Cover the lift gearbox and safety brake at the back of the carriage; 12 covers a year. The datum is the deck's top, the rear face of the upright plate and the machine's centreline.

Both units are bolted to the plate with 170 mm square flanges, centred 205 mm each side of the centreline and 325 mm above the deck. They reach up to 255 mm back, and a motor carries on behind the right-hand one. Adjusting screws stand out to 330 mm each side. The plate runs from 345 mm left to 450 mm right and is 490 mm high; a buffer lands on its top edge, and the cover must not be hit.

The deck has M6 threads 371 mm left and 446 mm right, each at 177 and 277 mm behind the plate. Three cables of up to 16 mm cross the right-hand side 450 mm up, 60 to 85 mm behind the plate, and leave forward through a notch in the plate's top edge, 70 mm wide and 45 mm deep. The cover must come off for service.

Open front and back is enough here: the plate closes the front, and the motor has to pass out of the back. That leaves a roof, two walls and two feet, all folded from one laser-cut sheet of 3 mm mild steel.

The walls stand about 345 mm left and 420 mm right of the centreline, outside the adjusting screws. The roof is 480 mm above the deck, 10 mm below the plate's top edge, so the buffer meets the plate first. The hood is 300 mm deep and starts 2 mm behind the plate, which covers both units to their ends.

The feet turn outward, where a key can reach the four M6 screws. Their holes are 8 mm, to take up the spread of a folded part this wide. A 10 mm screw head bears on only 1 mm round such a hole, and on nothing at one side once the screw is off centre, so each screw has an 18 mm washer, 1.6 mm thick.

A slot in the right wall, 44 mm high, lets the three cables through. It runs back 130 mm from the front edge and is open there: a window closed all round would hold the hood until the cables were disconnected and pulled out. With the motor and the brake unplugged, the hood draws straight back.

The cables pass within a few millimetres of the slot's cut edge, which would chafe them if it were bare. It is lined with glued-on rubber edging, 2 mm thick, whose legs grip 6 mm of the wall. The thickest cable reaches 461 mm above the deck, so the slot's top is at 465 mm, which leaves 2 mm between cable and edging. Above the slot, 7 mm of flat wall below the roof's bend takes the edging's legs. So narrow a strip finds no hold on a press brake's die, so the piece cut from the slot stays in on small tabs until the sheet is folded.

On their way to the notch the cables also pass 3 mm below the roof's front edge. The same edging covers 60 mm of that edge, within the notch's width, and leaves 1 mm above the thickest cable.

CAD program (build123d, mm):

```python
"""Hood. x runs to the right from the centreline and y upward, with the deck's top at y = 290; z runs forward from the hood's rear edge, with the plate's rear face at z = 302."""

import math
from collections import namedtuple
from build123d import *

Y = Vector(0, 1, 0)
Z = Vector(0, 0, 1)
UP = (Align.CENTER, Align.CENTER, Align.MIN)
Fold = namedtuple("Fold", "path thick radius width")  # path: the corners of the sheet's middle line
Holes = namedtuple("Holes", "kind d spots depth along pitch")
COARSE = {3: 0.5, 4: 0.7, 5: 0.8, 6: 1, 8: 1.25, 10: 1.5, 12: 1.75, 14: 2, 16: 2}
SUNK_HEAD = 13.44  # ISO 10642 M6
DRILL_POINT = math.tan(math.radians(31))


def holes(kind, d, spots, depth, along=-Z, pitch=None):
    """kind: through, sunk (through and countersunk), blind, flat (a counterbore), reamed, tapped or tapped blind."""
    return Holes(kind, d, [tuple(p) for p in spots], depth, tuple(along), pitch or COARSE.get(d))


T3 = 3.04
DECK_Z = 290
TOWER_Z = 780
TOWER_X = 450
TOWER_LEFT = -345
HOOD_LEFT = TOWER_LEFT
HOOD_LIP = 40
HOOD_TOP = TOWER_Z - 10
HOOD = Fold([(HOOD_LEFT - HOOD_LIP, DECK_Z + T3 / 2), (HOOD_LEFT, DECK_Z + T3 / 2), (HOOD_LEFT, HOOD_TOP - T3 / 2), (TOWER_X - 30, HOOD_TOP - T3 / 2),
             (TOWER_X - 30, DECK_Z + T3 / 2), (TOWER_X - 30 + HOOD_LIP, DECK_Z + T3 / 2)], T3, 5, 300)
HOOD_SCREWS = [(x, z) for x in (HOOD.path[0][0] + 14, HOOD.path[-1][0] - 14) for z in (25, 125)]


def round_corners(sketch, corners, radii):
    for corner, radius in zip(corners, radii):
        fillet(sketch.vertices().sort_by_distance(Vector(corner))[0], radius)


def turns_left(path):
    return [(Vector(b) - Vector(a)).cross(Vector(c) - Vector(b)).Z > 0 for a, b, c in zip(path, path[1:], path[2:])]


def folded_section(fold):
    path = [Vector(p) for p in fold.path]
    lefts = [Z.cross((b - a).normalized()) for a, b in zip(path, path[1:])]
    mitres = [(a + b) / (1 + a.dot(b)) * (fold.thick / 2) for a, b in zip(lefts[:1] + lefts, lefts + lefts[-1:])]
    left, right = ([p + m * s for p, m in zip(path, mitres)] for s in (1, -1))
    with BuildSketch() as section:
        Polygon(*right, *left[::-1], align=None)
        round_corners(section, left[1:-1], [fold.radius + fold.thick * (not turn) for turn in turns_left(path)])
        round_corners(section, right[1:-1], [fold.radius + fold.thick * turn for turn in turns_left(path)])
    return section.sketch


def tap_drill(row):
    """Diameter and depth of the core hole of a blind thread."""
    return round(row.d - row.pitch + 0.001, 1), row.depth + 3 * row.pitch


def drill(*rows):
    for row in rows:
        mouths = [Plane(spot, z_dir=row.along) for spot in row.spots]
        with Locations(*mouths):
            Cylinder(row.d / 2, row.depth, align=UP, mode=Mode.SUBTRACT)
            if row.kind == "sunk":
                Cone(SUNK_HEAD / 2, 0, SUNK_HEAD / 2, align=UP, mode=Mode.SUBTRACT)
            if row.kind in ("blind", "reamed", "tapped blind"):
                d, depth = tap_drill(row) if row.kind == "tapped blind" else (row.d, row.depth)
                Cylinder(d / 2, depth, align=UP, mode=Mode.SUBTRACT)
                with Locations((0, 0, depth)):
                    Cone(d / 2, 0, d / 2 * DRILL_POINT, align=UP, mode=Mode.SUBTRACT)


def block(w, h, start, end, radius=0, centre=(0, 0), mode=Mode.ADD, plane=Plane.XY):
    with BuildSketch() as section, Locations(centre):
        RectangleRounded(w, h, radius) if radius else Rectangle(w, h)
    extrude(plane.offset(start) * section.sketch, end - start, mode=mode)


with BuildPart() as hood:
    extrude(folded_section(HOOD), HOOD.width, Z)
    drill(holes("through", 8, [(x, DECK_Z, z) for x, z in HOOD_SCREWS], T3, Y))  # each screw has an 18 mm washer
    block(44, 160, -T3, T3, 15, (HOOD_TOP - 37, HOOD.width - 50), Mode.SUBTRACT, Plane.YZ.offset(HOOD.path[3][0]))  # cable slot, open to the front edge and lined with rubber edging

result = hood.part
```
